Two identical gears in a row carry power from a pool cleaner's water turbine to its drive gear, each free on a fixed 4 mm stainless pin. All teeth are module 1, 20°: the turbine's 12-tooth pinion (shift +0.3) is 16.3 mm from the first pin, the pins are 20 mm apart, and the 34-tooth drive gear (shift −0.3) is 26.7 mm from the second. Measured from the turbine chamber's wall, the drive gear's teeth lie between 2.5 and 10.5 mm, and the 9 mm sleeves that hold the pins end at 10.7 mm. Tooth force is 7 N at work and 22 N at stall, at up to 264 rpm, in sandy water without grease. 60,000 a year.

The centre distances give 20 unshifted teeth: 20 mm between equal gears, and 16.3 and 26.7 mm to the others once their shifts are counted. Acetal runs on wet stainless without grease, and a plain bore saves a bearing.

The teeth are 8 mm wide. At stall they see about 22/(8 × 0.32) = 9 MPa. The hub extends 2.3 mm toward the chamber wall, which keeps the teeth in line with the drive gear and leaves 0.2 mm at each end. It also lengthens the bore to 10.3 mm. With two meshes pulling the same way at work, the pin pressure is about 14/(4 × 10.3) = 0.3 MPa.

The bore is 4.15 mm in its middle and opens toward both ends, where the two mould pins draw out. Recesses on both faces leave a 2.5 mm web, so that rim, web and hub have similar thickness and the gear shrinks evenly.

The model, in FreeCAD:

```python
"""Reduction gear. z = 0 is the end of the teeth toward the turbine chamber, 2.5 mm from its wall; z runs away from that wall."""

import math
import FreeCAD as App
import Part
from FreeCAD import Vector

UP = Vector(0, 0, 1)
WALL = 2.5
DRAFT = math.tan(math.radians(0.6))
PLAY = 0.2                      # between moulded faces that run
LEAD_IN = 0.5                   # chamfer at the mouth of a bore
MODULE, THINNING = 1, 0.12
IDLER = 20
GEAR_Y, GEAR_W = 29, 8                  # from the cleaner's middle to the teeth, and their width
PIN_D = 4
PIN_HUB_R = 4.3
CHAMBER_Y = 24


def polar(r, degrees):
    return Vector(r * math.cos(math.radians(degrees)), r * math.sin(math.radians(degrees)), 0)


def chain(runs):
    """A closed outline through runs of points: each run is a curve, with a straight line to the next."""
    edges = []
    for k, points in enumerate(runs):
        curve = Part.BSplineCurve()
        curve.interpolate(points)
        edges.append(curve.toShape())
        edges.append(Part.makeLine(points[-1], runs[(k + 1) % len(runs)][0]))
    return Part.Wire(edges)


def turned(points):
    """The solid of revolution of an (r, z) outline."""
    outline = [Vector(r, 0, z) for r, z in points]
    return Part.Face(Part.makePolygon(outline + outline[:1])).revolve(Vector(0, 0, 0), UP, 360)


def cone(r, z0, z1):
    """A boss of radius r at z0 that narrows toward z1."""
    slim = r - DRAFT * abs(z1 - z0)
    return Part.makeCone(r, slim, abs(z1 - z0), Vector(0, 0, z0), Vector(0, 0, z1 - z0))


def waisted(d, z0, z1, lead=LEAD_IN):
    """A running bore that opens from its middle toward both ends, each with a lead-in."""
    middle, flare = (z0 + z1) / 2, d / 2 + DRAFT * (z1 - z0) / 2
    return turned([(0, z0), (flare + lead, z0), (flare, z0 + lead), (d / 2, middle), (flare, z1 - lead), (flare + lead, z1), (0, z1)])


def flanks(count, steps):
    """Points up and down the flanks of an involute gear with a tooth on +x. Under the base circle the flanks are parallel."""
    pressure, r = math.radians(20), MODULE * count / 2
    base = r * math.cos(pressure)
    involute = lambda a: math.tan(a) - a
    low, high = r - 1.25 * MODULE, r + 0.95 * MODULE
    half = (math.pi / 2 * MODULE - THINNING) / (2 * r) + involute(pressure)
    width = lambda q: math.degrees(half - involute(math.acos(base / q)) if q > base else math.asin(base * math.sin(half) / q))
    radii = [low + (high - low) * k / steps for k in range(steps + 1)]
    middles = [k * 360 / count for k in range(count)]
    return [[polar(q, middle + way * width(q)) for q in radii[::-way]] for middle in middles for way in (-1, 1)]


def gear(count):
    return Part.Face(chain(flanks(count, 5)))


def hollows(hub, rim, z0, z1, web=WALL):
    """The two ring-shaped recesses that leave a web in the middle of a gear."""
    middle = (z0 + z1) / 2
    return [turned([(hub, z), (rim, z), (rim - 0.2, middle + way * web / 2), (hub + 0.2, middle + way * web / 2)]) for z, way in ((z0, -1), (z1, 1))]


idler = gear(IDLER).extrude(UP * GEAR_W)
for hollow in hollows(PIN_HUB_R, IDLER / 2 - 3.2, 0, GEAR_W):
    idler = idler.cut(hollow)
idler = idler.fuse(cone(PIN_HUB_R, 0, CHAMBER_Y + WALL + PLAY - GEAR_Y)).removeSplitter()
idler = idler.cut(waisted(PIN_D + 0.15, CHAMBER_Y + WALL + PLAY - GEAR_Y, GEAR_W))

result = idler.removeSplitter()
Part.show(result)
```
